A stereo camera on top of a robotic mower needs a cover that keeps off rain, hose jets and glare. We build 30,000 a year, and it stands in the sun all season.

Measure in mm from the floor under the front axle, y rearward. The lid below is flat at z 220 behind y 42 and falls forward at 17.5°. A soft foam seal lies on it, and the cover's foot must stop 1.5 mm above the lid. Screws come up from below at (±56, -36) and (±66, 22), on seats at z 222.

The camera looks forward and 22° down. Its flat window frame, 137 wide and 54 tall, is bonded on, top edge at y -87, z 237. The camera, 80 wide, reaches z 233 at y -66.

Behind stands a round dome, Ø150 at y 121. The shell's opening around the cover is ±86 wide at y 32 and ±69 at y -78.

ASA keeps its colour outdoors, and injection moulding suits a curved cover at this number. The wall is 2.2 mm at the roof and 1.9 to 2.5 mm at the flanks.

The front is cut off square to the camera's view, so it leans 22°. Over the 54 mm frame the roof overhangs the foot by 54 × sin 22° = 20 mm, which sheds drips ahead of the window. Alone it would shade the glass only from a sun higher than 90° - 22° = 68°, and let in the glare of a lower sun ahead. So the roof carries a brow over the frame's top edge, which stands 12 mm ahead of the glass. The glass is flush with the 4 mm thick frame, so the brow is 12 + 4 = 16 mm long. It lies 0.3 mm above the frame, which slides in under it. With the sun 45° high, it shades 12 × tan(45° + 22°) - 0.3 = 28 mm down from the frame's top edge, past the lens openings, which end 27.5 mm below that edge. The lenses sit 20 mm below the edge and 8 mm behind the glass's face, so they still see up to atan(20 / (12 + 8)) - 22° = 23° above level. A sun lower than 45° still shines under the brow into the openings, and a sun well to one side shines in past its end, so their glare is not kept off. Against a sun 10° high the brow would have to stand (27.5 + 0.3) / tan(10° + 22°) = 44 mm ahead of the glass. It would cut off the lenses' view at atan(20 / (44 + 8)) - 22° = -1°, just below level. The mower's program must therefore also notice a dazzled picture, stop, and turn away from the sun.

The roof is slightly crowned and its edges are chamfered. The flanks open downward by 1.2°. With the front and underside both open, one core forms the whole inside and the brow's underside. The brow springs from a low wall across the roof's front edge. Both are 2.2 mm thick like the roof, so that no thick spot sinks.

The foot follows the lid's knee and slope at 1.5 mm, so the foam is squeezed evenly. The rear is cut to an arc that leaves about 0.5 mm to the dome.

Four Ø6.4 bosses hang from the roof to z 222, with 2.3 mm pilots for 2.9 mm screws. The roof itself has no hole.

The model, in CadQuery:

```python
"""Camera hood."""

import math
import cadquery as cq

SIDES = (1, -1)
X = (1, 0, 0)


def lean(degrees, height):
    return math.tan(math.radians(degrees)) * abs(height)


def pairs(*points):
    """Each point and its mirror image on the right side."""
    return [(s * p[0], *p[1:]) for p in points for s in SIDES]


TRIM_WALL = 2.2
SMALL_PILOT = 2.3
SMALL_BOSS = 6.4
DOME_Y = 121
DOME_R = 75
HOOD_ROWS = [(-100, 42, 236.5, 238, 64, 199), (32, 80, 233.5, 239, 83.5, 227), (72, 46, 237, 239.5, 49, 232)]  # y, edge x and z, crown, flank x and z
HOOD_FRONT = cq.Plane((0, -87, 237), X, (0, -math.cos(math.radians(22)), -math.sin(math.radians(22))))
LID_TOP, LID_KNEE, LID_SLOPE = 220, 42, 17.5
HOOD_SCREWS = pairs((56, -36), (66, 22))


def post(d, z0, z1, at=(0, 0), draft=1.0):
    """A round of diameter d at z0, drawn up to z1 and narrowing by the draft."""
    cone = cq.Solid.makeCone(d / 2, d / 2 - lean(draft, z1 - z0), z1 - z0, cq.Vector(at[0], at[1], z0))
    return cq.Workplane(obj=cone)


def lid_height(y):
    return LID_TOP - lean(LID_SLOPE, min(y - LID_KNEE, 0))


def under_lid(rise=0.0):
    """What lies under the top face of the lid."""
    profile = [(-200, lid_height(-200) + rise), (LID_KNEE, LID_TOP + rise), (500, LID_TOP + rise), (500, 100), (-200, 100)]
    return cq.Workplane("YZ").polyline(profile).close().extrude(200, both=True)


def crowned(rows, sunk, foot):
    """A cover lofted through crowned sections with chamfered flanks, which run down to foot."""
    sections = []
    for y, edge_x, edge_z, crown, flank_x, flank_z in rows:
        slope = math.atan2(edge_z - flank_z, flank_x - edge_x)
        inward = sunk * 1.15
        edge = (edge_x - inward * math.tan(slope / 2), edge_z - sunk)
        flank = (flank_x - inward, flank_z - inward * math.tan(math.pi / 4 - slope / 2))
        toe = (flank[0] + lean(1.2, flank[1] - foot), foot)
        sections.append(
            cq.Workplane("XZ", origin=(0, y, 0))
            .moveTo(-edge[0], edge[1])
            .threePointArc((0, crown - sunk), edge)
            .lineTo(*flank)
            .lineTo(*toe)
            .lineTo(-toe[0], toe[1])
            .lineTo(-flank[0], flank[1])
            .close()
            .val()
        )
    return cq.Workplane(obj=cq.Solid.makeLoft(sections, True))


def dome_room(grow=0.0, draft=1.5):
    return post(2 * (DOME_R + grow) + 1.5, LID_TOP - 10, 270, (0, DOME_Y), draft)


HOOD_SEAT, HOOD_GATE_X = 222, 84.6
COVER_GAP = 1.5
ON_FRAME = cq.Plane(HOOD_FRONT.origin, X, HOOD_FRONT.yDir)  # on the window frame's top edge; its y points back, square to the front
BROW_HALF, BROW_OUT, BROW_FOOT = 43, 16, 0.3  # half its width; 12 ahead of the glass, which is flush with the 4 mm frame; just clear of the frame
BROW_TOP = BROW_FOOT + TRIM_WALL
BROW_R = 3

# a low wall across the roof, which carries the brow
wall = (
    cq.Workplane(ON_FRAME)
    .workplane(offset=-TRIM_WALL)
    .center(0, (TRIM_WALL - 1) / 2)
    .rect(2 * (BROW_HALF + 1), TRIM_WALL + 1)
    .extrude(BROW_TOP + TRIM_WALL, taper=1)
)

front, middle, back = HOOD_ROWS
inside = crowned(
    [
        (front[0] - 0.5, *front[1:]),
        middle,
        (back[0] - TRIM_WALL, back[1] + 1, *back[2:4], back[4] + 1, back[5]),
    ],
    TRIM_WALL,
    171,
).cut(dome_room(TRIM_WALL - 0.6, -1))

# pad for the gate
pad = (
    cq.Workplane("XY", origin=(HOOD_GATE_X - 1.2, middle[0] - 2, 210))
    .rect(2.4, 4)
    .extrude(LID_TOP + 2 - 210, taper=0.6)
)

# the brow keeps a high sun out of the lenses
brow = (
    cq.Workplane(ON_FRAME)
    .workplane(offset=BROW_FOOT)
    .moveTo(-BROW_HALF, 1)
    .lineTo(-BROW_HALF, -BROW_OUT + BROW_R)
    .tangentArcPoint((BROW_R, -BROW_R))
    .lineTo(BROW_HALF - BROW_R, -BROW_OUT)
    .tangentArcPoint((BROW_R, BROW_R))
    .lineTo(BROW_HALF, 1)
    .close()
    .extrude(TRIM_WALL, taper=1)
)

hood = (
    crowned(HOOD_ROWS, 0, 172)
    .union(wall)
    .cut(inside)
    .union(pad)
    .cut(cq.Workplane(HOOD_FRONT).rect(400, 400).extrude(100))
    .union(brow)
    .cut(under_lid(COVER_GAP))
    .cut(dome_room())
)

# screw bosses, and their pilot holes, which stop 0.6 short of the root
room = crowned(HOOD_ROWS, TRIM_WALL / 2, 171)
for p in HOOD_SCREWS:
    hood = hood.union(post(SMALL_BOSS, HOOD_SEAT, 236.5, p, -0.7).intersect(room))

hole_room = crowned(HOOD_ROWS, TRIM_WALL + 0.4, 171)
for p in HOOD_SCREWS:
    hood = hood.cut(post(SMALL_PILOT, HOOD_SEAT, 236.5 - 0.6, p, 0.55).intersect(hole_room))

result = hood
```
